The knee of a robot's leg turns on this block, which belongs to the shin. Datum: knee axis along x; y back, z up, shin upright.

- A 15 mm shaft runs in two flanged ball bearings, 28 mm outside, 7 wide, flange 30.5 x 1.5.
- Thigh plates, inner faces at x ±32, end in a 29 mm radius round the axis and turn through 80° beside the block. Allow 1 mm for a shim and play between each plate and its bearing.
- Shin plates, inner faces also at x ±32, have 5.5 mm holes at (0, −49), (28, −49) and (14, −66), and start at z −39.
- An actuator's eye, 14 mm wide with a 10 mm pin, pushes at (−14, 52) with up to 3,000 N. It needs free swing above 30 mm from the axis.
- The pin is a shoulder screw with 35 mm of shoulder.
- Indoor use; four a year; light.

Bearing bore, actuator lug and shin fixings must keep their places to one another, so they are one piece, milled from 6061-T6.

The hub has a 26 mm radius and is 59 mm wide. With two 1.5 mm flanges and 1 mm for each shim, that fills the 64 mm between the thigh plates. A 27.99 mm bore right through takes both bearings in line. Below z −37 the block widens to 64 mm and meets the shin plates, clear of the thigh's round ends.

Two ears stand either side of a 14.4 mm slot. Each is 10.3 mm thick, 35 in all, to suit the screw's shoulder. At peak the pin presses with 3,000 / (2 x 10.3 x 10) = 15 MPa.

The lower part is hollowed 28 mm wide. That leaves 18 mm walls, deep enough for blind M5 threads of 13 mm.

The part in CadQuery (millimetres):

```python
"""Knee block."""

import math
import cadquery as cq

PITCH = {5: 0.8}
GRIP = 0.01
LEAD_IN = 0.5
SLIDE = 0.02
PIN_LEAD_IN = 0.3
SIDES = (1, -1)


def polar(r, angle):
    return cq.Vector(r * math.cos(math.radians(angle)), r * math.sin(math.radians(angle)))


def belt(*discs):
    """An outline on the YZ plane as by a belt round discs (u, v, radius), listed anticlockwise."""
    runs = []
    for (u, v, r), (p, q, s) in zip(discs, discs[1:] + discs[:1]):
        out = polar(1, math.degrees(math.atan2(q - v, p - u) - math.acos((r - s) / math.hypot(p - u, q - v))))
        runs.append((cq.Vector(u, v) + out * r, cq.Vector(p, q) + out * s))
    outline = cq.Workplane("YZ").moveTo(runs[0][0].x, runs[0][0].y)
    for (_, b), (c, _) in zip(runs, runs[1:] + runs[:1]):
        outline = outline.lineTo(b.x, b.y).tangentArcPoint((c.x, c.y), relative=False)
    return outline.close()


def turned(*outline):
    """A round tool about the X axis, from (x, radius) corners."""
    return cq.Workplane("XY").polyline(outline).close().revolve(360, (0, 0, 0), (1, 0, 0))


def core(d):
    """The tapping drill."""
    return round(d - PITCH[d] + 0.001, 1 if d > 3 else 2)


def tap(x, d, depth):
    """A blind thread going in from x towards the middle, with its core hole three pitches deeper."""
    r, end = core(d) / 2, depth + 3 * PITCH[d]
    return turned((x, 0), (x, d / 2), (x - depth, d / 2), (x - depth, r), (x - end, r), (x - end - 0.6 * r, 0))


def seat(d, half, lead=LEAD_IN):
    """A reamed or bored seat with a lead-in at each mouth."""
    r = d / 2
    return turned((-half, 0), (-half, r + lead), (-half + lead, r), (half - lead, r), (half, r + lead), (half, 0))


BEARING_OD, FLANGE = 28, 1.5  # F6902
PIN, EYE_WIDTH = 10, 14  # large actuator
WIDE = 32
SHIM_ROOM = 1
HUB_HALF = WIDE - SHIM_ROOM - FLANGE  # half the width of the block between the flanges of its bearings

KNEE_LUG = (-14, 52)
KNEE_R = 26
EAR_HALF = 17.5
SHIN_SCREWS, KNEE_CORE_Z = [(0, -49), (28, -49), (14, -66)], -36


def make_knee_block():
    y, z = KNEE_LUG
    block = belt((0, 0, KNEE_R), (-6, -70, 6), (34, -70, 6), (34, -44, 6)).extrude(WIDE, both=True)
    for s in SIDES:  # room for the thigh plates and the bearings' flanges
        block = block.cut(
            cq.Workplane("YZ").workplane(offset=s * HUB_HALF).center(5, 1.5).rect(90, 77).extrude(s * 5)
        )
    block = block.union(belt((0, 0, KNEE_R), (y, z, 11)).extrude(EAR_HALF, both=True))
    block = block.cut(
        cq.Workplane("YZ").center(5, (KNEE_CORE_Z - 80) / 2).rect(90, KNEE_CORE_Z + 80).extrude(WIDE - 18, both=True)
    )  # lightening
    block = block.cut(seat(BEARING_OD - GRIP, HUB_HALF))

    # The slot and pin hole for the actuator's eye
    block = block.cut(
        cq.Workplane("YZ").center(0, (KNEE_R + 4 + 70) / 2).rect(80, 70 - KNEE_R - 4).extrude(EYE_WIDTH / 2 + 0.2, both=True)
    )
    block = block.cut(seat(PIN + SLIDE, EAR_HALF, lead=PIN_LEAD_IN).translate((0, y, z)))

    for v, w in SHIN_SCREWS:
        thread = tap(WIDE, 5, 13).translate((0, v, w))
        block = block.cut(thread).cut(thread.mirror("YZ"))
    return block


result = make_knee_block()
```
